A steel beam on a vehicle's side is clamped to its pivot pin by one M16 screw. The screw's head is smaller than the bore that the pin sits in, so something has to bridge the bore.

Requirements:
- Screw: M16, class 12.9, head 24 mm across, preload 120 kN.
- Beam: S355, 30 mm bore; the pin ends 2 mm below the beam's outer face.
- Two wheels, 254 mm across, turn on axles 150 mm to either side of the screw, at the same height. They begin 5 mm outboard of the beam's face.
- The preload must last through constant small swings and shocks.
- Dusty indoor use.
- 120 are needed a year.

Two limits settle the washer. The wheels leave a gap of 300 − 254 = 46 mm, so it can be 44 mm across and clears each wheel by 1 mm. Over the 30 mm bore that leaves 814 mm² of seat, and 120 kN presses the S355 beam at 147 MPa, which it bears.

The other limit is dishing. The head pushes on a ring about 21 mm across, while the beam supports one of about 37 mm. At 12 mm thick, the whole section would yield at a strength of some 325 MPa. S355 has almost nothing in hand there, and a dished washer loses preload. Quenched and tempered 42CrMo4 has about twice that strength.

It is turned from bar and blackened, with a 17.5 mm bore for the screw. A 1 mm chamfer breaks the outer edge on the side toward the wheels.

CAD program (OpenSCAD, mm):

```openscad
// Rocker washer.

$fn = 96;

rocker_washer_d = 44;
rocker_washer_t = 12;  // bears the 120 kN of an M16 screw
clearance = 17.5;      // M16

bore = clearance / 2;
r = rocker_washer_d / 2;

// (radius, z) points, to be revolved about z.
module turned(points) {
    rotate_extrude() polygon(points);
}

turned([
    [bore, 0],
    [r, 0],
    [r, rocker_washer_t - 1],
    [r - 1, rocker_washer_t],
    [bore, rocker_washer_t]
]);
```
